Under the thin stainless worktop of a clean bench lies a hollow base. Five equal supports, spaced 322 mm apart along the bench, hold the worktop up from the base's floor.

Requirements, with heights from the top of the floor sheet:
- The worktop's underside is at 122.3 mm and is bonded to the support. Its front and rear edges are turned down, and leave 577.3 mm of flat between their bends.
- The floor sheet rests on two rails, front and rear, whose inner edges are 513.8 mm apart. Between them, reckon with no support from below.
- The floor's upturned edges leave 582 mm of flat from front to rear.
- 500 N may press on the worktop anywhere. Each end support also takes about 600 N from two uprights, 145 mm either side of its middle.
- Support and floor are joined before they are coated, and no spray reaches between them afterwards.
- 2000 a year.

The floor sheet is no support between the rails, so this piece has to be a beam that reaches over both of them. I fold a channel from 1.21 mm sheet, open side down: 140 mm wide, 576 mm long and 122.3 mm high. Each end overlaps its rail by 31 mm.

The height comes free with the gap, and makes the webs deep. At an end support, 500 N in the middle and 300 N at each upright give about 98 N m. The two webs alone have 2 x 1.21 x 122² / 6 = 6000 mm³, so the stress is about 16 MPa.

The broad top is there for the worktop: at 322 mm pitch it leaves only about 187 mm of thin sheet unsupported, and gives the adhesive a wide land. Two bends on the press brake make the whole part. Since its inside stays uncoated, the sheet is galvanised.

CAD program (CadQuery, mm):

```python
"""Bearer, drawn upside down: z = 0 is the top face, which is bonded to the worktop."""

import cadquery as cq

T, T_TOP = 1.21, 1.52  # stock sheet: 18 and 16 gauge
BEND_R = 1.5  # inside radius
STAND_H = 765
WORK_Z = 890
BEARER_W, BEARER_L, BEARER_Z = 140, 576, WORK_Z - T_TOP
UP = (True, True, False)

length = BEARER_W
width = BEARER_L
height = BEARER_Z - STAND_H - T
t = T

bend = BEND_R + t
inside = (
    cq.Workplane("XY", origin=(0, 0, t))
    .box(length - 2 * t, width, height - t, centered=UP)
    .edges("|Y and <Z")
    .fillet(BEND_R)
)
result = (
    cq.Workplane("XY")
    .box(length, width, height, centered=UP)
    .edges("|Y and <Z")
    .fillet(bend)
    .cut(inside)
)
```
